This plate slides under boxes and lifts them on a hand truck. It hinges at the feet of two 30 mm rails, 314 mm between axes; the hinge axis crosses the rails' axes 19 mm above the floor. Let down, the plate lies on the floor and must stop square to the rails against a bar between them, whose flat back is 15 mm behind the hinge and 38 to 48 mm above it. Turned up through 90 degrees, it must lie against the rails' fronts, and no part may dip below the floor on the way. Three knuckles, 30 mm in diameter, join it to the hinge rod; the frame's own knuckles begin 138 mm each side of the centre. It needs at least 300 x 125 mm ahead of the rails and carries 1,960 N on its middle. We make 20,000 a year.

One piece of 4 mm S355 is both plate and stop. Behind the hinge it bends up on an inside radius of 15 mm, centred on the hinge axis. The knuckles nest in that bend, and the outside, at 19 mm, just reaches the floor at any angle. The heel then rises to 47 mm above the hinge and bears on the bar. Folded, it lies flat on the floor as a foot.

Ahead of the rails the plate is 345 x 145 mm. With the load on its middle, 87.5 mm from the hinge, the 274 mm wide neck sees 171.5 N m, or 235 MPa. The full load on the front edge would give 429 MPa and bend it. More thickness would make it heavier and harder to push under a box.

The neck clears the frame's knuckles by 1 mm a side, and the shoulders clear the rails by 2 mm. The blank is stamped and bent. Its front is then milled at 30 degrees to a 1.5 mm edge that gets under the load.

CAD program (CadQuery, mm):

```python
"""Toe plate."""

import math

import cadquery as cq

HANDLE_W = 340
HANDLE_D = 26
LEG_Y = (HANDLE_W - HANDLE_D) / 2  # from the centre to each rail's axis
TUBE_D = 30
TOE_W = 345
TOE_T = 4
TOE_R = 20
TOE_FRONT = -160
TOE_EDGE, TOE_BEVEL = 1.5, 30  # a lead-in that gets under the load
SHOULDER_X, HEEL_TOP, HEEL_R = -17, 66, 4
HINGE_R = TUBE_D / 2  # of the bend and the toe knuckles, so that heel and plate lie flush with the rails' back and front
HINGE_Z = TOE_T + HINGE_R
KNUCKLE_GAP = 1
FRAME_KNUCKLE_L = 38
HEEL_W = 2 * (LEG_Y - KNUCKLE_GAP) - FRAME_KNUCKLE_L


def toe_outline(heel):
    """Corners of the plate; the heel runs back between the rails to that x."""
    half = [(TOE_FRONT, TOE_W / 2), (SHOULDER_X, TOE_W / 2), (SHOULDER_X, HEEL_W / 2), (heel, HEEL_W / 2)]
    return [(x, -y) for x, y in half] + half[::-1]


plate = (
    cq.Workplane("XY")
    .polyline(toe_outline(0))
    .close()
    .extrude(TOE_T)
    .edges("|Z")
    .edges("<<X[1]")
    .fillet(HEEL_R)
    .edges("|Z")
    .edges("<X")
    .fillet(TOE_R)
)

# The bend and the upright heel, drawn from the side
outer_r = HINGE_R + TOE_T
c45 = math.sqrt(0.5)
heel = (
    cq.Workplane("XZ")
    .moveTo(0, 0)
    .threePointArc((outer_r * c45, HINGE_Z - outer_r * c45), (outer_r, HINGE_Z))
    .lineTo(outer_r, HEEL_TOP)
    .lineTo(HINGE_R, HEEL_TOP)
    .lineTo(HINGE_R, HINGE_Z)
    .threePointArc((HINGE_R * c45, HINGE_Z - HINGE_R * c45), (0, TOE_T))
    .close()
    .extrude(HEEL_W / 2, both=True)
    .faces(">Z")
    .edges("|X")
    .fillet(HEEL_R)
)

bevel = (
    cq.Workplane("XY")
    .box(2 * TOE_R, TOE_W, TOE_T, centered=(True, True, False))
    .rotate((0, 0, 0), (0, 1, 0), -TOE_BEVEL)
    .translate((TOE_FRONT, 0, TOE_EDGE))
)

result = plate.union(heel).cut(bevel)
```
